- A removable piece of a mobile robot's floor that carries the battery, so that the pack is lowered out from below.
- Datum: the middle of the floor opening, x across, y along, z = 0 at the floor's underside.
- The opening is 190 x 268 mm with 7 mm corner radii, in a floor 6 mm thick. Nothing may hang below the underside.
- Four lugs with M8 threads lie on the floor's upper side, their lower faces at z = 6, at x = ±72, y = ±122.
- The battery weighs 9 kg, is 180 x 180 mm and centred at y = 19. It sits in a steel tray that is welded on.
- A hold-down strap takes one M4 screw at each end: x = 0, y = 121 and -83.
- Jolts from lift sills; dry rooms.
- Yearly need: 150.

The lugs' faces are 6 mm above the floor's underside, so a flat 6 mm plate pulled up against them finishes flush. It measures 188 x 266 mm, which leaves 1 mm all round in the opening.

The M8 screws go in from below. Their countersinks are 17.9 mm across and about 4.5 mm deep, which 6 mm of steel takes without breaking through. The same thickness gives the strap's M4 screws a full thread in the plate itself, with no nuts to hang below.

Strength isn't the limit: 88 N in the middle of the 244 mm between lugs gives 88 x 244 / 4 / 1,128 = 5 MPa, so jolts of several g are harmless. S235 welds readily to the tray. The blank is laser-cut, tapped and countersunk, then tumbled to take the edges off for the technician's hands.

The part in CadQuery (millimetres):

```python
"""Battery plate. The origin is the robot's middle, so the middle of the floor opening lies at y = 202; z = 0 is the underside."""

import cadquery as cq

BASE_T = 6
BRACKET_T = 2
BELLY = (188, 266)
BELLY_Y = 202
BELLY_SCREW_X = 72
LUG_EDGE = 11
BATTERY = (180, 180, 165)
BATTERY_Y = 221
STRAP_SPAN = BATTERY[1] + 2 * BRACKET_T + 2
PASS = {2.5: 2.9, 3: 3.4, 4: 4.5, 5: 5.5, 6: 6.6, 8: 9}  # clearance holes, ISO 273
SUNK_HEAD = {3: (6.7, 2), 4: (9, 2.5), 8: (17.9, 5)}  # ISO 10642: head, key

STRAP_SCREW_Y = STRAP_SPAN / 2 + 9
STRAP_SCREWS = [(0, BATTERY_Y + s * STRAP_SCREW_Y) for s in (1, -1)]

result = (
    cq.Workplane("XY")
    .center(0, BELLY_Y)
    .rect(*BELLY)
    .extrude(BASE_T)
    .edges("|Z")
    .fillet(6)
    .faces(">Z")
    .workplane(origin=(0, 0, BASE_T))
    .pushPoints(STRAP_SCREWS)
    .hole(4)
    .faces("<Z")
    .workplane(origin=(0, BELLY_Y, 0))
    .rarray(2 * BELLY_SCREW_X, BELLY[1] - 2 * LUG_EDGE, 2, 2)
    .cskHole(PASS[8], SUNK_HEAD[8][0], 90)
)
```
